Cables pass through the middle of this drive, so its shaft is wide and hollow: 22 mm outside, in the elbow of a small robot arm. Design the toothed pulley on it. The motor's pulley has 20 teeth for a 3M belt 6 mm wide, and the ratio is 1.6 to 1.

Positions count from the shaft's free end toward the reducer:
- a fixed plate lies 2.5 mm before the end;
- the belt's middle is at 2.75 mm;
- the reducer's case starts at 16.5 mm;
- a 2 mm wide key, 0.8 mm proud, lies from 2 to 12 mm;
- a flat 0.5 mm deep, opposite the key, lies from 8.5 to 12 mm between shoulders.

The belt is guarded on the plate's side by the motor's pulley, and needs a guard on the reducer's side. Peak torque is 0.9 N m before losses, at up to 3,550 rpm. The pulley is fitted on the bench, before the reducer goes in. Yearly need: 1,500.

The ratio asks for 32 teeth. With 3M pitch their tips stand 14.9 mm from the axis, and the gaps are 1.2 mm deep. Over the 22 mm bore that leaves a ring of 2.7 mm, or 1.7 mm above the keyway: enough for a belt pull of 0.9 / 0.0153 = 59 N, but thin for a set screw's thread.

So the screw moves to a hub, 31 mm across and 7 mm long, where an M3 thread gets 4.5 mm of metal. The hub must point to the reducer, because the plate stands close on the other side. There the screw meets the flat at 10.3 mm from the shaft's end, between its shoulders, and 2.7 mm stay free to the case.

A rim 32.8 mm across stands between teeth and hub as the belt's guard. The open side passes the plate with 2 mm to spare.

The blank is turned from 6061-T6, toothed on the mill, tapped and keyed.

The model, in CadQuery:

```python
"""J4 pulley. z = 0 is the open face of the teeth, 0.5 mm before the shaft's free end; z points to the reducer."""

import math
import cadquery as cq

key_width, key_depth = 2, 1  # DIN 6885 A, depth in hub

# HTD pulley: teeth from z = 0, then one rim, then the hub.
teeth = 32
pitch = 3
bore = 22
set_screw_d = 3
hub_d = 31
hub_l = 7

cord = 0.38  # from the tips to the pitch line
groove_d = 1.9
depth = 1.2
width = 6.5
rim_t = 0.8
rim_h = 1.5
flare_d, flare_centre = 3, 1  # of a groove's mouth: diameter, centre above the tips

pitch_radius = teeth * pitch / math.tau
tip_radius = pitch_radius - cord
top = width + rim_t
set_screw_height = top + hub_l / 2
c = 0.3
reach = bore / 2 + key_depth

# The blank
blank = (
    cq.Workplane("XY")
    .circle(tip_radius)
    .extrude(width)
    .faces(">Z").workplane()
    .circle(tip_radius + rim_h)
    .extrude(rim_t)
    .faces(">Z").workplane()
    .circle(hub_d / 2)
    .extrude(hub_l)
    .faces(">Z").workplane()
    .hole(bore)
    .edges(cq.selectors.RadiusNthSelector(0))
    .chamfer(c)
)

# tooth gaps
grooves = (
    cq.Workplane("XY")
    .polarArray(tip_radius - depth + groove_d / 2, 0, 360, teeth)
    .circle(groove_d / 2)
    .extrude(width)
)

# flare the gaps
flares = (
    cq.Workplane("XY")
    .polarArray(tip_radius + flare_centre, 0, 360, teeth)
    .circle(flare_d / 2)
    .extrude(width)
)

# set screw
set_screw = (
    cq.Workplane("YZ", origin=(-hub_d / 2, 0, set_screw_height))
    .circle(set_screw_d / 2)
    .extrude(hub_d / 2)
)

keyway = (
    cq.Workplane("XY")
    .center(reach / 2, 0)
    .rect(reach, key_width)
    .extrude(top + hub_l)
)

result = blank.cut(grooves).cut(flares).cut(set_screw).cut(keyway)
```
